At each end of a permanent-magnet rotor a ring closes the core and gives a place to correct the balance. The rotor is 31 mm across its magnets, and the ring is pressed on the same 16.04 mm steel shaft seat as the core. A 0.25 mm fibre band, wound over the magnets, runs 2 mm on to the ring and needs support there. Up to 5 mm of length is free. Putty of 2 g/cm³ must be able to correct 3.5 g mm at any angle on each ring. The ring must not short the magnets' flux, and must hold at 5,000 rpm and 110 °C. With two a motor, 20,000 are needed a year.

Steel would carry flux from pole to pole, so I turn the ring from hollow brass bar. It is 31 mm outside, flush with the magnets, so the band runs on at the same diameter and spans only the chamfer at the joint.

The bore is 16 mm and the shaft 16.04 mm. Brass outgrows steel by 16 × 9e-6 × 90 = 0.013 mm at 110 °C, so most of the grip stays.

In its outer face are twelve pockets on a 24 mm circle, each 4.5 mm across and 3 mm deep. One holds 48 mm³, or 0.095 g of putty. Filling those on one side corrects 3.7 × 12 × 0.095 = 4.2 g mm in the least favourable direction.

The ring is 4 mm thick, which leaves a 1 mm floor under the pockets. Its edges are chamfered by 0.5 mm.

The part in build123d (millimetres):

```python
"""End ring."""

from build123d import *

LEAD_IN = 0.5
ROTOR_D = 31
CORE_BORE = 16
RING_T, BALANCE_HOLES, BALANCE_CIRCLE, BALANCE_D, BALANCE_DEEP = 4, 12, 24, 4.5, 3
BOTTOM = (Align.CENTER, Align.CENTER, Align.MIN)


def tube(outside, bore, length):
    with BuildPart() as part:
        Cylinder(outside / 2, length, align=BOTTOM)
        Hole(bore / 2)
    return part.part


with BuildPart() as part:
    add(tube(ROTOR_D, CORE_BORE, RING_T))
    chamfer(part.edges().filter_by(GeomType.CIRCLE), LEAD_IN)
    with Locations((0, 0, RING_T)):
        with PolarLocations(BALANCE_CIRCLE / 2, BALANCE_HOLES):
            Hole(BALANCE_D / 2, BALANCE_DEEP)

result = part.part
```
